A battery pack is lowered into a deep tube by feel and must arrive turned the right way, or its sockets miss their pins. The same piece has to take a data lead past the pack. Heights are in mm from the underside of the bulkhead at the bottom.

- Bulkhead: a notch 10.1 wide, its flat 47 from the tube's axis, with M3 threads at 4 and 11.
- Pack: 7 kg, its end plates 112 across, a lifting strap on top; from 23 to 501 when seated, with a keyway 11 wide whose bottom lies 46.5 from the axis. The pins end at 34.
- Tube: bore 120, mouth at 548.
- Lead: 4 thick, with a plug and a moulded socket of 18 x 11 already fitted. It must not be pinched by the pack.
- Dry inside; the load is a hand turning the pack.
- 60 a year.

The keyway and the notch ask for a straight bar 10 wide, and the lead asks for a hollow one. A channel of 10 x 10 x 1 is both. Stock in 6063-T6 would need only sawing and two holes, but in that alloy it is too weak, as the sum below shows, so the rail is folded from quarter-hard stainless 301.

Its open side faces the tube's wall. The lead can then be laid in sideways with its ends fitted, which a closed tube would not allow. The channel's edges stop just under 3 from the bore, so the 4 thick lead cannot slip out, and the web keeps the pack off it. Above the rail nothing does: for 48 the lead lies bare, and the pack's end plate has 8 of play in the bore, so a pack that is turned wrong can pinch the lead against the wall or the rail's end. At the mouth, where the keyway is still in sight, the pack must be turned until the keyway straddles the lead, and only then lowered; the pack's designer is asked for a label beside the keyway that says so.

It is 540 long: 500 above the bulkhead's underside, and a foot of 40 below it. The pack meets it 48 below the tube's mouth, while the strap is still within reach, and stays keyed all the way to the pins. Play is 0.5 on each side.

The hand sets the rail's material. The rail is held only at its foot, and some 480 of it stand free. A light turn of 2 N·m on the pack puts 40 N on the rail, 50 from the axis. With the pack at the rail's free end, that is 19.2 N·m at the foot. Over the stock channel's section modulus of 90 mm³ it makes 213 MPa, and 6063-T6 yields at 170. The folded channel has an inside radius of 1, and its round corners leave a modulus of 84 mm³. That makes 229 MPa, but quarter-hard 301 yields at 515, and so the channel itself bears 4.5 N·m. Its free end still gives 18 under the light turn, but it springs back, and near the pins the rail is stiff.

The hand sets the foot as well. The bulkhead is acetal, and its notch alone would grip the rail over only 15 of height. There the 19.2 N·m would become a pair of forces 10 apart, of 1.9 kN each, which is too much for the acetal and the channel's thin sides. So the rail goes on for 40 below the underside, and its screws sit 36 below and 11 above.

The bulkhead's designer is asked for a lug to hold that foot: 40 deep under the notch, 30 wide, and from 37 off the tube's axis out to the rim, with the notch carried down it and the M3 thread at 4 moved to 36 below the underside. The lug's last 4 hang in front of the power board's upper edge, 26 off the board, and the board's designer is asked to keep taller parts out of there.

About the middle of this grip of 55 the moment is 20.5 N·m, and the forces, 37 apart, fall to 560 N. At the grip's ends each mm of a thin side then carries 41 N instead of 510. If only the first 3 of each side's flat bear, that is 14 MPa at most on the acetal, which yields at about 65.

Two 3.4 holes in the web take M3 screws into the bulkhead. The ends are brushed round, because the lead bends over them.

The part in CadQuery (millimetres):

```python
"""Battery rail. A channel, folded from quarter-hard stainless 301, that is open toward the tube's wall, so that the USB lead is laid in with its plug and socket on.
z = 0 is the bulkhead's underside; y = 0 is the flat of its notch, 47 from the tube's axis, and +y points to the tube's wall."""

import cadquery as cq

RAIL_W = 10
RAIL_WALL = 1
RAIL_BEND_R = 1  # inside
RAIL_L = 500  # above the bulkhead's underside
RAIL_FOOT = 40  # below it, in the bulkhead's lug
RAIL_SCREW_Z = (-36, 11)
CLEARANCE = {3: 3.4, 4: 4.5, 5: 5.5, 6: 6.6, 8: 9, 10: 10.5}

channel = (
    cq.Workplane("XY", origin=(0, 0, -RAIL_FOOT))
    .box(RAIL_W, RAIL_W, RAIL_FOOT + RAIL_L, centered=(True, False, False))
    .edges("|Z and <Y")
    .fillet(RAIL_BEND_R + RAIL_WALL)
)
inside = (
    cq.Workplane("XY", origin=(0, RAIL_WALL, -RAIL_FOOT))
    .box(RAIL_W - 2 * RAIL_WALL, RAIL_W, RAIL_FOOT + RAIL_L, centered=(True, False, False))
    .edges("|Z and <Y")
    .fillet(RAIL_BEND_R)
)
screws = (
    cq.Workplane("XZ")
    .pushPoints([(0, z) for z in RAIL_SCREW_Z])
    .circle(CLEARANCE[3] / 2)
    .extrude(-RAIL_W)
)
rail = channel.cut(inside).cut(screws)

result = rail
```
